We need a seat for the upright guide shafts of a sprung wheel on a 1.1 t indoor robot. The shaft is 30 mm in diameter, pressed in, and stands on a welded steel plate 14 mm thick. The plate itself takes only the lowest 4 mm of the shaft, because a screw head sits below.

Worst case, a side force on the wheel tilts each shaft with 340 N m at its seat.

A coil spring of 50 mm inside diameter stands on the same plate, round the shaft. Above, a guide bush of 45 mm outside diameter comes down the shaft. Its lower end has a 38 mm recess with a rubber wiper flush in it, which must not carry the load of the stop. The bush's end lies 45 mm above the plate at rest and must be stopped after 15 mm. Wheel splash reaches the area. We need 800 a year.

The shaft needs depth. In the plate's full 14 mm, 340 N m would press with 6M/(d·L²) = 347 MPa, above the yield of mild steel. A boss 30 mm high makes the seat 34 mm deep with the plate's 4 mm, and the pressure falls to 59 MPa.

The same 30 mm sets the stop: the bush meets the boss after 45 − 30 = 15 mm. The outside is 42 mm, so the bush's metal lands on it outside the 38 mm wiper recess and carries the load. That also leaves 4 mm all round inside the spring for the weld.

It is sawn from thick S235 tube, which welds readily to the plate. The bore is finished after welding, in line with the seat in the plate, because welding would pull a finished bore out of true. It is 29.97 mm for the press fit, with a 0.5 mm lead-in at the top.

CAD program (FreeCAD, mm):

```python
"""Shaft boss."""

import FreeCAD as App
import Part
from FreeCAD import Vector

LEAD_IN = 0.5
GUIDE_D = 30
BOSS_D = 42
BOSS_H = 30
BOSS_BORE = GUIDE_D - 0.03


def make_shaft_boss():
    """Welded on the plate and bored with it: the shaft stands 34 deep, and 340 N m of tilt press on its seat with 59 MPa."""
    boss = Part.makeCylinder(BOSS_D / 2, BOSS_H)
    boss = boss.cut(Part.makeCylinder(BOSS_BORE / 2, BOSS_H))
    # The chamfer at the bore's mouth.
    lead_in = Part.makeCone(BOSS_BORE / 2, BOSS_BORE / 2 + LEAD_IN, LEAD_IN, Vector(0, 0, BOSS_H - LEAD_IN))
    return boss.cut(lead_in)


result = make_shaft_boss()
Part.show(result)
```
